A ram's anchor pin, 49.8 mm in diameter, must neither slide out of its frame nor turn in it. Your piece does both jobs from one end.

The pin stands 15 mm out of the frame's flat face. Across it, on one side, runs a slot 8.4 mm wide, level with the face, whose flat floor lies 16.7 mm from the pin's axis. On that side the frame has two M10 threads, 34 mm from the axis and 25 mm to either side of the centre line. The screws are M10 x 25 hexagon bolts with wedge-lock washers, 16.6 mm across and 2.5 mm thick.

Hoses sweep past the pin's end, so keep it low. The turntable is 76 mm from the pin's axis. Friction in the greased ram eye tries to turn the pin; along its axis come only its weight of about 2 kg and jolts. Wet and dirty. 240 a year.

A flat plate in the slot can lock the pin both ways, so no collar or cross bolt has to stand out where the hoses sweep. The slot sets the thickness: 8 mm, with 0.4 mm of play.

The plate's edge lies 17 mm from the pin's axis, 0.3 mm off the slot's floor. It reaches 7.9 mm into the pin and faces a flat 37 mm long. If the pin starts to turn, that flat meets the edge and stops.

The plate is 76 x 32 mm with 4 mm corners. Two 11 mm holes suit the M10 bolts, which still have 14.5 mm in the frame below plate and washers.

S355 is strong enough, as the frame's own grip on the pin resists most of the friction. Laser cutting gives the whole shape; zinc plating protects it.

CAD program (CadQuery, mm):

```python
"""Keeper plate."""

import cadquery as cq

SIDES = (-1, 1)
M10_CLEAR = 11
LOCK_L, LOCK_W, LOCK_T, LOCK_EDGE, LOCK_SCREW_X, LOCK_SCREW_Y = 76, 32, 8, 17, 34, 25  # the anchor pin's keeper plate

plate = (
    cq.Workplane("XY")
    .center(LOCK_EDGE + LOCK_W / 2, 0)
    .rect(LOCK_W, LOCK_L)
    .extrude(LOCK_T)
    .edges("|Z")
    .fillet(4)
)
screw_holes = (
    cq.Workplane("XY")
    .pushPoints([(LOCK_SCREW_X, side * LOCK_SCREW_Y) for side in SIDES])
    .circle(M10_CLEAR / 2)
    .extrude(LOCK_T)
)

result = plate.cut(screw_holes)
```
